Design the distance scale for a plate camera with a 127 mm lens. The user reads it against an index line on the focus slide, from infinity to 1 m, measured from the lens.

The slide moves 22 mm forward from its rear stop. Infinity lies about 1.8 mm from that stop, but differs a little from camera to camera, so the scale's place is found on each one with a collimator. It sits on the brass guide to the left of the slide, seen from behind the camera. The guide's flat top is 3 mm wide, 2 mm below the slide's top, and is bounded on the outside by a rounded edge. The carriage passes 4 mm above the guide.

It is handled outdoors and wiped clean. 1,000 a year.

The marks follow from the lens: a subject at distance u needs 127² / (u − 127) mm of travel. That puts 10, 5, 3, 2, 1.5 and 1 m at 1.6, 3.3, 5.6, 8.6, 11.7 and 18.5 mm from the infinity mark.

The strip is brass sheet, 3 mm wide to suit the flat and 0.8 mm thick, well under the carriage. It is laser cut, engraved and nickelled. It runs from 3 mm behind infinity to 25 mm in front. The index travels from −1.8 to +20.2 mm, so it still stands beside the strip when infinity is found up to 1.2 mm off its nominal place.

The lines are 0.2 mm wide, 0.3 deep and 1 mm long, set toward the slide where the index is. Seven like lines without figures can't be read as distances, so ∞, 10, 5, 3, 2, 1.5 and 1 are engraved beside them, equally deep, in 0.15 mm strokes. Lines 2 mm long would leave only 0.7 mm of width for the figures; these leave 1.7 mm, and the widest figure, 1.5, takes 1.25 mm. The numbers are 1 mm high and the ∞ 0.6 mm, as the closest lines are 1.6 mm apart. There are no screw holes: the strip is glued once its place is known.

The model, in CadQuery:

```python
"""Scale."""

import cadquery as cq

FOCUS = 22
FOCAL = 127

SCALE_TICKS = [0] + [FOCAL**2 / (far - FOCAL) for far in (10000, 5000, 3000, 2000, 1500, 1000)]

# figures are made up of straight strokes: x and y of the middle, length along x and y
STROKE = 0.15
STROKES = {
    "a": (-0.2, 0.425, 0.4, 0),
    "b": (0, 0.2125, 0, 0.425),
    "c": (0, -0.2125, 0, 0.425),
    "d": (-0.2, -0.425, 0.4, 0),
    "e": (-0.4, -0.2125, 0, 0.425),
    "f": (-0.4, 0.2125, 0, 0.425),
    "g": (-0.2, 0, 0.4, 0),
    "p": (0, -0.425, 0, 0),
}
FIGURES = {"0": "abcdef", "1": "bc", "2": "abged", "3": "abgcd", "5": "afgcd", ".": "p"}

# infinity to one metre; glued on once infinity has been found on a collimator
ticks = (
    cq.Workplane("XY", origin=(0, 0, 0.5))
    .pushPoints([(0.7, y) for y in SCALE_TICKS])
    .rect(1, 0.2)
    .extrude(0.3)
)
scale = (
    cq.Workplane("XY", origin=(0, -3, 0))
    .box(3, FOCUS + 6, 0.8, centered=(True, False, False))
    .cut(ticks)
)

# the infinity sign is two rings that run into each other
for x in (-0.825, -0.325):
    scale = scale.cut(cq.Workplane("XY", origin=(x, 0, 0.5)).circle(0.3).circle(0.15).extrude(0.3))

# metres, each number set from its right end beside the line
for y, number in zip(SCALE_TICKS[1:], ("10", "5", "3", "2", "1.5", "1")):
    x = -0.1
    for figure in reversed(number):
        for name in FIGURES[figure]:
            dx, dy, wide, high = STROKES[name]
            stroke = cq.Workplane("XY", origin=(x + dx, y + dy, 0.5)).box(
                wide + STROKE, high + STROKE, 0.3, centered=(True, True, False)
            )
            scale = scale.cut(stroke)
        x -= 0.35 if figure in "1." else 0.75

result = scale
```
